Two keys and a display sit in a clear panel on the rear face of a hand-held pipette controller. This part covers the panel and its joint with the housing, so that a cloth wet with 70% ethanol can't bring liquid inside. On the face, y runs up from the lower end and x from the centreline.

- Make 10,000 a year.
- It lies in a recess 0.125 mm deep. Corners: (±12.5, 2.5), (±12.5, 37) and (±6.5, 47.5), with radii 9.5, 24 and 8; the recess adds 0.1 mm of play all round.
- The panel is level with the recess floor. Its joint runs 2.3 mm inside that outline.
- Key plungers, 3.1 mm across, end level with the floor at x ±5, y 12.5, in dishes 8.6 mm wide and 0.5 mm deep. A finger moves each 0.25 mm with about 3 N.
- The display is behind the panel, centred at y 27. Its middle 15 x 10 mm must be readable.

Holes for the keys would let liquid in, so one PET film runs unbroken over both and the finger presses through it. It is flat and of one thickness, which suits die cutting.

Film and adhesive together must fill the 0.125 mm recess, so that no outer edge is left for a cloth to catch. PET 0.125 mm thick would take up all of it alone, and on the usual 0.05 mm of adhesive it would stand 0.05 mm proud. So the PET is 0.075 mm thick, which with the adhesive makes 0.125 mm. The model shows the PET only, 0.05 mm above the recess floor. Round the window the film's edge still stands 0.125 mm above the panel, where a cloth can reach it and only the adhesive holds it down. The film must also bend. The adhesive is left off over the dishes and holds the film 0.05 mm above the plungers, so a full press takes it down 0.05 + 0.25 = 0.3 mm over the 2.75 mm between the plunger's edge and the dish's edge. The slope is then √(2.75² + 0.3²) = 2.766 mm long, a stretch of about 0.6%, from which PET springs back.

The film reaches 2.3 mm past the panel's edge, so adhesive on the housing's ledge seals the joint. Between the dishes and the window 5.2 mm of film is bonded to the panel.

The only opening is the 15 x 10 mm window, with 1 mm corners. Liquid there meets the solid panel, through which the display is read.

The model, in build123d:

```python
"""Overlay. The film is unbroken over the keys, and bonded to the panel all round them and round the window."""

from build123d import *

OVERLAY = [(12.5, 2.5, 9.5), (12.5, 37, 24), (6.5, 47.5, 8)]  # corners of one side, with their radii
OVERLAY_T = 0.125  # film and adhesive together, which fill the recess
ADHESIVE_T = 0.05  # under the film, from the recess floor at z = 0; not drawn
WINDOW = (15, 10)
DISPLAY_Y = 27


def rounded(corners):
    """An outline through (x, y, radius) corners."""
    with BuildSketch() as outline:
        Polygon(*[corner[:2] for corner in corners], align=None)
        for x, y, radius in corners:
            fillet(outline.vertices().sort_by_distance((x, y))[0], radius)
    return outline.sketch


OVERLAY_CORNERS = OVERLAY + [(-x, y, r) for x, y, r in OVERLAY[::-1]]
PANEL_OUTLINE = rounded(OVERLAY_CORNERS)

with BuildPart() as overlay:
    with BuildSketch(Plane.XY.offset(ADHESIVE_T)):
        add(PANEL_OUTLINE)
        with Locations((0, DISPLAY_Y)):
            RectangleRounded(*WINDOW, 1, mode=Mode.SUBTRACT)
    extrude(amount=OVERLAY_T - ADHESIVE_T)

result = overlay.part
```
